Each axle tube of the robot needs an end that joins it to the gear case, centres it and keeps the oil in. Measure from the case's outer face, outward positive.

The case has a 68 mm bore. In it a ball bearing's outer ring ends at −10 mm and needs 0.15 mm of float. Round the bore are an O-ring groove, 80 mm in mean diameter and 3 mm wide, and six M8 threads on a 104 mm circle. The tube, 60 mm outside with a 5 mm wall, starts at +40 mm and is welded on; it is 88 mm long on the right and 188 mm on the left. A half shaft turns inside: 30 mm where a 30 × 47 × 7 lip seal runs, and 40 mm from +17 mm outward on the left, +47 mm on the right.

The drive's peak reaction of 660 N m is shared by two of these. Volume: 200 a year.

This is a stepped ring, so I turn it, from S235 because it is welded to the tube. The spigot is 67.92 mm across and 9.85 mm long: it centres in the case and stops 0.15 mm short of the bearing's ring. A recess of 58 mm, 2 mm deep, keeps its end clear of the bearing's inner ring. The seal's 47 mm seat follows, and then a 42 mm bore that clears the 40 mm shaft by 1 mm all round.

The flange is 126 mm across, which covers the O-ring and the screws, and 12 mm thick. The short right tube is the stiffer and takes about 188 / (88 + 188) = 68% of the reaction, 450 N m. That puts 450 / 0.052 / 6 = 1,440 N on each M8. A class 8.8 screw tightened to 25 N m clamps with about 16 kN, and at a friction of 0.12 holds 1,900 N, so the clamping friction can hold it.

A 66 mm neck carries the weld out to +40 mm, clear of the screw heads. Its last 8 mm, at 49.7 mm, slip into the tube and line it up. The 3 mm shoulder outside the tube takes the fillet.

CAD program (CadQuery, mm):

```python
"""Axle flange. z runs outward from the spigot's inner end; the case's outer face lies at z = 9.85."""

import cadquery as cq

CLEAR = {3: 3.4, 4: 4.5, 5: 5.5, 6: 6.6, 8: 9, 10: 11, 12: 13.5, 16: 17.5}
CASE_ROOM = 60
CASE_FACE = 85
AXLE_FLANGE_PCD = 104
AXLE_FLANGE_T = 12
END_FLOAT = 0.15
AXLE_TUBE_D = 60
AXLE_TUBE_WALL = 5
BEARINGS = {"6008": (40, 68, 15), "6205": (25, 52, 15), "6207": (35, 72, 17), "30208": (40, 80, 19.75), "30210": (50, 90, 21.75)}

FLANGE_SPIGOT = CASE_FACE - CASE_ROOM - BEARINGS["6008"][2] - END_FLOAT
AXLE_FLANGE_L, AXLE_SEAL = FLANGE_SPIGOT + AXLE_FLANGE_T + 36, (30, 47, 7)

chamfer = 0.5  # on the edges that stand out
spigot_r, flange_r, seat_r = 67.92 / 2, 126 / 2, 66 / 2
tube_r = (AXLE_TUBE_D - 2 * AXLE_TUBE_WALL - 0.3) / 2
entry_r, seal_r, bore_r = 58 / 2, AXLE_SEAL[1] / 2, 42 / 2
flange_top = FLANGE_SPIGOT + AXLE_FLANGE_T
seat_top = AXLE_FLANGE_L - 8
seal_top = 2 + AXLE_SEAL[2]

outer = [
    (spigot_r - chamfer, 0),
    (spigot_r, chamfer),
    (spigot_r, FLANGE_SPIGOT),
    (flange_r - chamfer, FLANGE_SPIGOT),
    (flange_r, FLANGE_SPIGOT + chamfer),
    (flange_r, flange_top - chamfer),
    (flange_r - chamfer, flange_top),
    (seat_r, flange_top),
    (seat_r, seat_top - chamfer),
    (seat_r - chamfer, seat_top),
    (tube_r, seat_top),
    (tube_r, AXLE_FLANGE_L - chamfer),
    (tube_r - chamfer, AXLE_FLANGE_L),
]
inner = [
    (entry_r + chamfer, 0),
    (entry_r, chamfer),
    (entry_r, 2),
    (seal_r + chamfer, 2),
    (seal_r, 2 + chamfer),
    (seal_r, seal_top),
    (bore_r + chamfer, seal_top),
    (bore_r, seal_top + chamfer),
    (bore_r, AXLE_FLANGE_L - chamfer),
    (bore_r + chamfer, AXLE_FLANGE_L),
]

flange = cq.Workplane("XZ").polyline(outer + inner[::-1]).close().revolve(360, (0, 0, 0), (0, 1, 0))

holes = (
    cq.Workplane("XY")
    .polarArray(AXLE_FLANGE_PCD / 2, 30, 360, 6)
    .circle(CLEAR[8] / 2)
    .extrude(AXLE_FLANGE_L)
)

result = flange.cut(holes)
```
